Four identical cams on one shaft tell a valve actuator that it has reached open or shut. Two switch at each end of a 90° stroke, approached from opposite directions.

- Shaft: 6 mm, plain. Each cam must be set by hand to any angle and then locked.
- Switches are stacked at 9 mm pitch. Their levers are 3.6 mm wide and 16 mm long.
- Seen along the shaft, each lever hinges at x = 21.5, y = 13.3 mm from the axis. It points towards -y and leans 12.5° towards the shaft when free.
- The lever clicks after 7.5° and reaches its limit at 10.5°. Where it clicks varies by 0.8 mm from switch to switch.
- The valve may run up to 8.5° past the switching point, to its hard stop, without forcing the lever.
- The switch bodies begin at x = 21.8.
- Slow movement, 8,000 cycles, in air that may condense.
- 20,000 a year.

At 20,000 a year, a flat profile with a hub suits pressing and sintering in steel. All walls run straight along the bore, and only the cross hole for an M3 set screw is drilled and tapped afterwards.

The flanks decide how it works. They rise from 17 to 21.6 mm radius over 70°, or about 0.07 mm a degree. In the 7 to 8.5° between click and hard stop the lever is lifted only about 0.5 mm, which it can still take. A steep lobe would force it past its limit. A switch that clicks 0.8 mm off costs about 12° of setting, and the long flank has room for that.

Both flanks are alike, so the same cam works at either end of the stroke.

The lobe is 3 mm thick. A 14 mm hub brings the height to 9 mm, so stacked cams line up with the switches, and it gives the screw about 4 mm of thread. The 6.1 mm bore stays as sintered.

Bare sintered steel rusts in air that may condense, and its pores hold the water. The cam is therefore steam-treated after tapping, so that the thread is covered too, and then oiled. The oxide is only a few micrometres thick, which the 0.1 mm of play in the bore can spare.

The model, in CadQuery:

```python
"""Cam of sintered steel, steam-treated and oiled after tapping."""

from math import cos, radians, sin
import cadquery as cq

LOOSE = 0.1
CAMSHAFT_D = 6
CAM_T = 3
CAM_H = 9
CAM_HUB = 14
CAM_BORE = CAMSHAFT_D + LOOSE
CAM_R = (17, 21.6)
CAM_DWELL = 4
CAM_RAMP = 70


def polar(r, angle):
    return (r * cos(radians(angle)), r * sin(radians(angle)))


CAM_SCREW_Z = (CAM_T + CAM_H) / 2


def cam_blank():
    """Its flanks rise slowly, so each cam is turned until its own switch clicks, wherever within 0.8 that one's lever stands."""
    left, right = [
        [polar(CAM_R[1] + (CAM_R[0] - CAM_R[1]) * k, side * (CAM_DWELL + CAM_RAMP * k)) for k in (0, 0.5, 1)]
        for side in (1, -1)
    ]
    lobe = (
        cq.Workplane("XY")
        .moveTo(*right[0])
        .threePointArc((CAM_R[1], 0), left[0])
        .threePointArc(left[1], left[2])
        .lineTo(*polar(8.9, 135))
        .lineTo(*polar(8.9, -135))
        .lineTo(*right[2])
        .threePointArc(right[1], right[0])
        .close()
        .extrude(CAM_T)
    )
    return (
        lobe
        .union(cq.Workplane("XY").circle(9).extrude(CAM_T))
        .union(cq.Workplane("XY", origin=(0, 0, CAM_T)).circle(CAM_HUB / 2).extrude(CAM_H - CAM_T))
        .cut(cq.Workplane("XY").circle(CAM_BORE / 2).extrude(CAM_H))
    )


screw_hole = cq.Workplane("XZ").center(0, CAM_SCREW_Z).circle(3 / 2).extrude(CAM_HUB)

result = cam_blank().cut(screw_hole)
```
